Patch cords leave a rack over steel fingers and turn down into a duct. Design the piece that clips on each finger and keeps them from bending tighter than 28 mm.

Measure along the finger from its foot. It is a channel 25.4 mm high in 1.5 mm sheet, with its flat back toward the rack and two lips reaching 7.5 mm toward the duct, from 41 to 148 mm. The root is 38 mm high up to 39 mm and widens into a solid strip at 20 mm. At 156.5 mm stands a cross-head 76 mm high. Cords should touch neither root nor head. There is 4 mm free behind the finger's back, and up to 45 mm into the duct.

A bundle weighs 30 N. The plastic must be UL 94 V-0. Installers fit it by hand, without tools. 132,000 a year.

At 132,000 a year this is an injection moulding, in ABS V0 with a 1.6 mm wall. The saddle has a radius of 31.75 mm and wraps 87 degrees, from the finger's upper lip down into the duct, 39 mm from the finger's back.

It is 134 mm long, centred 88 mm from the foot, so it ends just short of strip and head. The last 26 mm at each end rise 13 mm and keep the bundle off both.

A hook 78 mm long holds behind the finger's back, and two ribs bear on the lips. A leg 14 mm wide snaps under the lower lip with 1.1 mm of overlap. Over its 25.7 mm length that bends the leg to a strain of 1.5 × 1.6 × 1.1 / 25.7² = 0.4%, easy for ABS. A window above the barb lets a blade of the mould form it, so the tool needs no side core.

The part in CadQuery (millimetres):

```python
"""Finger guard. Lies along y on a finger's upper lip: a hook holds behind the finger's face, two ribs bear on its lips, and a leg snaps under them.
The origin is on the finger's back at mid-height, 88 mm from its foot; x points into the duct and z up."""

from math import cos, radians, sin, tan
import cadquery as cq

T = 1.5
FINGER_H = 25.4
FINGER_LIP = 7.5
GUARD_R, GUARD_WRAP, GUARD_T = 31.75, 87, 1.6
GUARD_L = 134
FLARE_L = 26
FLARE_H = 13
HOOK_L, HOOK_H, GUARD_RIB_T, GUARD_RIB_PITCH = 78, 5, 1.2, 60
LEG_W, LEG_BARB, LEG_TIP, SHUT_OFF = 14, 0.8, 3, 3  # snaps under the lower lip
DRAFT = 1
PIN_DRAFT = 0.6
PLAY = 0.3
TAPER_GAP = 0.1
LEG_X, LEG_LEAN, CATCH_Z = FINGER_LIP + PLAY, FINGER_H * tan(radians(DRAFT)), -FINGER_H / 2 - PLAY
SIDES = (-1, 1)


def flared(section):
    """A section in the xz plane, drawn along the guard and up its two flares."""
    flat = GUARD_L / 2 - FLARE_L
    face = cq.Face.makeFromWires(section.val())
    run = section.extrude(flat, both=True)
    for k in SIDES:
        end = face.moved(cq.Location(cq.Vector(0, k * flat, 0)))
        run = run.union(cq.Workplane(obj=cq.Solid.extrudeLinear(end, cq.Vector(0, k * FLARE_L, FLARE_H))))
    return run


def saddle(radius, turn):
    """A point on the guard's curve at that radius, turned so far from the edge of the finger's upper lip down into the duct."""
    a = radians(turn)
    return FINGER_LIP + radius * sin(a), FINGER_H / 2 + GUARD_T - GUARD_R + radius * cos(a)


def leg_wide(*points):
    """A section in the xz plane, as wide as the guard's leg, which narrows downward."""
    top, deep = FINGER_H / 2 + GUARD_T, 2 * FINGER_H
    low = LEG_W / 2 - deep * tan(radians(SHUT_OFF))
    width = (
        cq.Workplane("YZ")
        .polyline([(-LEG_W / 2, top), (-low, top - deep), (low, top - deep), (LEG_W / 2, top)])
        .close()
        .extrude(GUARD_R)
    )
    return cq.Workplane("XZ").polyline(points).close().extrude(LEG_W, both=True).intersect(width)


def make_window():
    """The room over the guard's barb, through which the mould forms it."""
    top = FINGER_H / 2 + GUARD_T
    return leg_wide((T, top), (T + (top - CATCH_Z) * tan(radians(SHUT_OFF)), CATCH_Z), (LEG_X, CATCH_Z), (LEG_X + LEG_LEAN, top))


seat, back, wall = FINGER_H / 2, -PLAY - GUARD_T, GUARD_T
bend = wall - 0.1
shell = (
    cq.Workplane("XZ")
    .moveTo(back, seat)
    .lineTo(back, seat + wall - bend)
    .threePointArc(
        (back + bend * (1 - cos(radians(45))), seat + wall - bend * (1 - sin(radians(45)))),
        (back + bend, seat + wall),
    )
    .lineTo(FINGER_LIP, seat + wall)
    .threePointArc(saddle(GUARD_R, GUARD_WRAP / 2), saddle(GUARD_R, GUARD_WRAP))
    .lineTo(*saddle(GUARD_R - wall, GUARD_WRAP))
    .threePointArc(saddle(GUARD_R - wall, GUARD_WRAP / 2), (FINGER_LIP, seat))
    .close()
)

rib_h = FINGER_H + wall
rib_grow = 2 * rib_h * tan(radians(PIN_DRAFT))
rib = (
    cq.Workplane("XY", origin=(LEG_X + TAPER_GAP + GUARD_R / 2, 0, CATCH_Z))
    .rect(GUARD_R, GUARD_RIB_T)
    .workplane(offset=rib_h)
    .rect(GUARD_R + rib_grow, GUARD_RIB_T + rib_grow)
    .loft(ruled=True)
)
within = (
    cq.Workplane("XZ")
    .moveTo(FINGER_LIP, seat + wall - GUARD_R)
    .circle(GUARD_R - wall / 2)
    .extrude(GUARD_L, both=True)
)

hook_shrink = 2 * HOOK_H * tan(radians(DRAFT))
hook = (
    cq.Workplane("XY", origin=(back + wall / 2, 0, seat - HOOK_H))
    .rect(wall - hook_shrink, HOOK_L - hook_shrink)
    .workplane(offset=HOOK_H)
    .rect(wall, HOOK_L)
    .loft(ruled=True)
)

barb, tip = FINGER_LIP - PLAY - LEG_BARB, CATCH_Z - LEG_TIP
leg = leg_wide(
    (LEG_X + LEG_LEAN - TAPER_GAP, seat + wall / 2), (LEG_X - TAPER_GAP, CATCH_Z), (barb, CATCH_Z), (barb, CATCH_Z - 0.5), (LEG_X, tip),
    (LEG_X + wall - TAPER_GAP, tip), (LEG_X + LEG_LEAN + wall, seat + wall / 2),
)

ends = cq.Workplane("XY", origin=(0, 0, -FINGER_H)).rect(GUARD_L, GUARD_L).extrude(3 * FINGER_H, taper=PIN_DRAFT)
guard = flared(shell).intersect(ends).union(hook)
for k in SIDES:
    guard = guard.union(rib.translate((0, k * GUARD_RIB_PITCH / 2, 0)).intersect(within))
guard = guard.union(leg).cut(make_window())

result = guard
```
